3,000 a year, indoors: the front wall of a picture-display cube. Datum: centre of the inner face, x right, y up, z out. It ends at y ±14 and z 2.5.

Corners run from x ±13.4 to ±15.9. The left neighbour fills y −14 to −8, −2 to 4 and 10 to 14; the right one, −8 to −2 and 4 to 10. The right one's keys, x 14.2–15.1, stand 0.5 past y 10 and −8; the left has matching grooves, z 0.7–1.8. Base lugs fill x ±9 to ±12, y −12.8 to −11.6, z 0–0.9. The roof, 2.6 thick, has a slot 5.5 wide, z −0.4 to 1.2, then a catch 1.1 high.

A 20.2 square display comes through from behind to z 3.0 at the centre. Its cover, 23.2 square with 1.5 corners and 1.1 walls, stands at z 1.7 and takes a 20 N push.

The cover's push has to end in this wall, so the cover stands in a rebate. The rebate is 23.4 square, which leaves 0.1 a side for cement, and its floor is at z 1.7. Round the 21.0 opening that leaves a ledge 1.2 wide. The display clears the opening by 0.4 a side, and the rear edge is flared by 0.3 to guide it in. A rim 0.6 high round the rebate makes it 1.4 deep.

I mould it in white ABS, which cements well. The edge fingers take the gaps that the neighbours leave, 0.1 clear on each meshing face, with keys on the left and grooves on the right. Two pockets take the lugs with 0.1 round them. A hook 5.3 wide and 1.1 thick goes up through the roof's slot, and its barb overlaps the catch by 0.3. Nothing is undercut along z, so a two-part mould does it.

CAD program (CadQuery, mm):

```python
"""Matrix panel."""

import cadquery as cq

PLAY = 0.1  # on each face where two mouldings mesh
BOND = 0.05  # gap of a cemented lap
LEAD_IN = 0.3  # chamfer where one piece enters another
CUBE_W = 31.8
BASE_H, PANEL_H, PLATE_H, WALL = 7.8, 28.0, 2.6, 2.5
ROOM = CUBE_W / 2 - WALL  # from the middle to a panel's inner face
MID_Z = BASE_H + PANEL_H / 2
POST_FROM = 9.0
LUG_X, LUG_Z, LUG_L = (POST_FROM, 12.0), (9.0, 10.2), 0.9  # two lugs for each panel
FINGER = 6.0
FINGER_Y = [-PANEL_H / 2 + k * FINGER for k in range(5)] + [PANEL_H / 2]  # five bands: three fingers right, two left
KEY_Z, KEY_H = (0.8, 1.7), 0.5
HOOK_W, HOOK_T, HOOK_BARB, LEDGE_H = 5.3, 1.1, 0.3, 1.1
RIM_W = 1.0
RIM_H = 0.6
WINDOWS = {"digit": (23.2, 21.0, 2.0), "matrix": (23.2, 23.2, 3.0), "distance": (17.0, 15.0, 3.5)}  # wide, high, proud
WINDOW_T, WINDOW_R, WINDOW_SEAT = 1.1, 1.5, 1.7


def block(x, y, z):
    """A box between pairs of coordinates."""
    size = (max(x) - min(x), max(y) - min(y), max(z) - min(z))
    return cq.Workplane("XY").box(*size, centered=False).translate((min(x), min(y), min(z)))


def pad(w, h, r, z0, z1, draft=0.0):
    """A rounded rectangle, w by h at z0, drawn to z1 and narrowing by the draft."""
    outline = cq.Sketch().rect(w, h).vertices().fillet(r)
    return cq.Workplane("XY", origin=(0, 0, z0)).placeSketch(outline).extrude(z1 - z0, taper=draft)


def prism(x, points, amount):
    """A polygon in the YZ plane at x, drawn along its normal."""
    return cq.Workplane("YZ", origin=(x, 0, 0)).polyline(points).close().extrude(amount)


def recess(x, y, depth):
    """A pocket in a panel's inner face, with a lead-in on its long sides."""
    (x0, x1), (a, b) = sorted(x), sorted(y)
    flare = LEAD_IN * 2 / 3
    return prism(x0, [(a - flare, 0), (b + flare, 0), (b, LEAD_IN), (b, depth), (a, depth), (a, LEAD_IN)], x1 - x0)


def panel_blank():
    """What all panels share: fingers that mesh like a pinwheel, pockets for the base's lugs and a hook for the top plate.
    Each panel is pushed home square to its face, over the keys of the one before."""
    edge, top = ROOM - PLAY, PANEL_H / 2
    panel = block((-edge, edge), (-top, top), (0, WALL))
    for k, (y0, y1) in enumerate(zip(FINGER_Y, FINGER_Y[1:])):
        side = -1 if k % 2 else 1
        panel = panel.union(block((0, side * CUBE_W / 2), (y0 + PLAY * (k > 0), y1 - PLAY * (k < 4)), (0, WALL)))
    panel = (
        panel.faces("<Z")
        .edges("|X")
        .filter(lambda e: abs(e.Center().x) > ROOM and abs(e.Center().y) < top - PLAY)
        .chamfer(LEAD_IN)
    )
    # Keys on the left fingers show in the grooves of the neighbour's right fingers
    for y, way in ((FINGER_Y[4], 1), (FINGER_Y[1], -1)):
        panel = panel.union(block((-CUBE_W / 2, -edge), (y - way * 2 * PLAY, y + way * KEY_H), KEY_Z))
        panel = panel.cut(
            block((ROOM + KEY_Z[0] - PLAY, ROOM + KEY_Z[1] + PLAY), (y, y + way * (KEY_H + PLAY)), (0, WALL))
        )
    for side in (-1, 1):
        panel = panel.cut(
            recess(
                (side * (LUG_X[0] - PLAY), side * (LUG_X[1] + PLAY)),
                (LUG_Z[0] - PLAY - MID_Z, LUG_Z[1] + PLAY - MID_Z),
                LUG_L + PLAY,
            )
        )
    # The hook holds the top plate down while its cement sets; the panel's top edge bows in to let it pass
    head, barb, tip = HOOK_T + PLAY + HOOK_BARB, top + LEDGE_H + BOND, top + PLATE_H - PLAY
    hook = [(top, 0), (tip, 0), (tip, HOOK_T - BOND), (barb + 0.15, head), (barb, head), (barb, HOOK_T), (top, HOOK_T)]
    return panel.union(prism(-HOOK_W / 2, hook, HOOK_W))


kind = "matrix"

w, h, _ = WINDOWS[kind]
result = (
    panel_blank()
    .union(pad(w + 2 * RIM_W + 0.2, h + 2 * RIM_W + 0.2, WINDOW_R + RIM_W, WALL, WALL + RIM_H, 10))
    .cut(pad(w + 2 * PLAY, h + 2 * PLAY, WINDOW_R + PLAY, WINDOW_SEAT, WALL + RIM_H))
    .cut(pad(w - 2 * WINDOW_T, h - 2 * WINDOW_T, WINDOW_R - WINDOW_T, 0, WINDOW_SEAT))
    .cut(
        pad(
            w - 2 * (WINDOW_T - LEAD_IN),
            h - 2 * (WINDOW_T - LEAD_IN),
            WINDOW_R - WINDOW_T + LEAD_IN,
            0,
            LEAD_IN,
            45,
        )
    )
)
```
